This upright wall turns a sprayer fan's air outward past ten nozzles and carries the whole fan unit: 110 kg, centred about 200 mm behind its bosses, in 3 g jolts. From the fan's axis (x right, y up, mm), it hangs on four welded bosses at (±150, 230) and (±150, −330); a 204 tube passes its centre, inside a welded-on 305-radius motor cone; M8 bolts hold spray-pipe posts at radius 335, at 0° and 54° on each side, and guard posts at (±288, ±128) and (±128, ±288); 20 mm pipes pass at (±287, −190) and valve leads at (±355, −122). The plastic shroud, 445 in outer radius, bolts on with M8 at radius 416 (44°, 136°, −22°, 202°) and (±400, −370), and must shift 3.5 any way for centring, together with the air deflectors' bracket, which M8 bolts hold to the wall at (±35, 415); nozzle tips reach radius 435, the lower bodywork ends at y −450, and 150 are made yearly.

The unit's moment is 110 × 9.81 × 3 × 0.2 = 0.65 kN m. Over the 560 mm between the boss rows, each upper boss pulls with about 0.6 kN. I choose one flat sheet of 3 mm S235, laser-cut, so that every hole comes from a single setting and pipes, guard and shroud line up.

Its upper edge is an arc of 478 mm radius. That covers the nozzle tips by 43 mm, so the air is still guided where the spray joins it. Below the axis the sides run straight down to −450 mm, to back the lower bodywork.

The centre hole is 204.4 mm, close on the tube for its weld. Post bolts get 9 mm holes. The six shroud bolts and the deflector bracket's two get 15 mm ones, which give an M8 its 3.5 mm each way, and wide washers cover them. The pipes pass through 22 mm holes and the leads through 16 mm ones for grommets.

CAD program (CadQuery, mm):

```python
"""Back wall."""

import math
import cadquery as cq

FLOAT_HOLE = 15  # an M8 bolt under its washer floats 3.5 each way in its hole
BACK_R, BACK_T, BACK_FOOT = 478, 3, -450
FENDER_H = 160
STUB_X = 400
STUB_Y = BACK_FOOT + FENDER_H / 2
STAY_R = 416
STAY_ANGLES = (44, 136, -22, 202)
COWL = (204, 2)
MESH_PITCH = 32
THROAT_POST_CELL = (9, 4)
PIPE_D = 20
PIPE_R = 335
PIPE_ARC = (-20, 66)
PIPE_BEND = 40
PIPE_LEAD = 40
PIPE_POSTS = (0, 54)
NIPPLE_L = 8
VALVE_L = 44
LOOM_ANGLE = -19  # where the valves' lead passes the back wall
BRACKET_SCREWS = [(-35, 415), (35, 415)]
SIDES = (1, -1)
CLEAR = {3: 3.4, 4: 4.5, 5: 5.5, 6: 6.6, 8: 9, 10: 11, 12: 13.5, 16: 17.5, 20: 22}  # ISO 273


def polar(r, degrees):
    return r * math.cos(math.radians(degrees)), r * math.sin(math.radians(degrees))


def both_sides(half):
    return [*half, *[(-x, y) for x, y in reversed(half)]]


SMALL_GROMMET_HOLE = 16
SHROUD_NUTS = [*(polar(STAY_R, a) for a in STAY_ANGLES), *BRACKET_SCREWS]
FENDER_NUTS = [(side * STUB_X, STUB_Y) for side in SIDES]
PIPE_START = cq.Vector(*polar(PIPE_R, PIPE_ARC[0]))
PIPE_WAY = cq.Vector(*polar(1, PIPE_ARC[0] + 90))
PIPE_INLET = PIPE_START - PIPE_WAY * (PIPE_LEAD + PIPE_BEND)
VALVE_R = PIPE_R + PIPE_D / 2 + NIPPLE_L
LOOM_HOLE = polar(VALVE_R + VALVE_L / 2, LOOM_ANGLE)
THROAT_POSTS = [(i * u * MESH_PITCH, j * v * MESH_PITCH) for u, v in (THROAT_POST_CELL, THROAT_POST_CELL[::-1]) for i in SIDES for j in SIDES]

wall = (
    cq.Workplane("XY")
    .moveTo(-BACK_R, BACK_FOOT)
    .lineTo(BACK_R, BACK_FOOT)
    .lineTo(BACK_R, 0)
    .threePointArc((0, BACK_R), (-BACK_R, 0))
    .close()
    .extrude(BACK_T)
)

wall = (
    wall.faces(">Z")
    .workplane(origin=(0, 0, 0))
    .pushPoints([(0, 0)])
    .hole(COWL[0] + 0.4)  # the fan motor's cowl
    .pushPoints(SHROUD_NUTS + FENDER_NUTS)
    .hole(FLOAT_HOLE)  # the shroud is centred on the rotor with gauges before its bolts are tightened
    .pushPoints(both_sides([polar(PIPE_R, a) for a in PIPE_POSTS]) + THROAT_POSTS)
    .hole(CLEAR[8])
    .pushPoints(both_sides([(PIPE_INLET.x, PIPE_INLET.y)]))
    .hole(PIPE_D + 2)
    .pushPoints(both_sides([LOOM_HOLE]))
    .hole(SMALL_GROMMET_HOLE)
)

result = wall
```
